Between door and frame, a closed wafer pod needs one endless seal against the factory's air. Please design it for 20,000 a year, plus yearly spares.

On the door's inner face two low walls form a groove, 4 mm wide and 2 mm deep. Its centre line is a rectangle of 352 × 294 mm with 17.5 mm corner radii. The frame's flat ledge faces the door 4 mm away. It reaches from 2 mm inside to 9.5 mm outside the groove's centre line on the sides, and from 0.5 mm inside to 9.5 mm outside at top and bottom.

The door is light and bows a little, so the seal must push gently and still follow a gap that varies by a few tenths. Purging holds about 3 mbar inside. It meets nitrogen, traces of acid vapour and hot wash water at 70 °C, and may not be glued.

A light door and a varying gap call for a lip that bends, since a solid cord would push far harder for the same travel. The lip is about 1 mm thick and rises 3.6 mm above the 2 mm foot. Together they stand 5.6 mm high in the 4 mm gap, so the lip bends 1.6 mm, or 44% of its own height. If the door bows by 0.4 mm, 1.2 mm remains.

The lip leans outward to 4.4 mm from the groove's centre line, because the ledge is widest on that side. The pod's pressure then tends to lift it, but only with 300 Pa × 4 mm = 1.2 N per metre; leakage is to be tested.

The foot has a bead on each side, 4.8 mm across both. The 4 mm groove squeezes them by 0.4 mm a side, which holds the seal without glue and lets it be pulled out.

Fluororubber stands acid vapour and hot water. The ring is pressed in one piece, with the parting along the lip's outer edge, clear of the face that seals.

The part in CadQuery (millimetres):

```python
"""Door gasket."""

import cadquery as cq

SEAL, SEAL_FOOT, SEAL_H = (176, 147, 17.5), (4, 2), 5.6  # centre line: half width, half height, radius
LIP_OUT, LIP_EDGE = 4.4, 0.5 - SEAL_H


def make_gasket():
    # Drawn free: a foot whose two beads are squeezed in the door's groove, and a lip that the frame bends
    w, h, r = SEAL
    bead, waist, foot = SEAL_FOOT[0] / 2 + 0.4, SEAL_FOOT[0] / 2 - 0.3, SEAL_FOOT[1]
    line = (
        cq.Workplane("XY")
        .moveTo(w, r - h)
        .lineTo(w, h - r)
        .tangentArcPoint((-r, r))
        .lineTo(r - w, h)
        .tangentArcPoint((-r, -r))
        .lineTo(-w, r - h)
        .tangentArcPoint((r, -r))
        .lineTo(w - r, -h)
        .tangentArcPoint((r, r))
        .wire()
    )
    return (
        cq.Workplane("XZ", origin=(w, r - h, 0))
        .polyline([
            (-waist, 0), (-bead, -foot / 2), (-waist, -foot), (0.2, -foot),
            (LIP_OUT - 0.8, -SEAL_H), (LIP_OUT - 0.3, -SEAL_H), (LIP_OUT, LIP_EDGE),
            (waist, -foot), (bead, -foot / 2), (waist, 0),
        ])
        .close()
        .sweep(line)
    )


result = make_gasket()
```
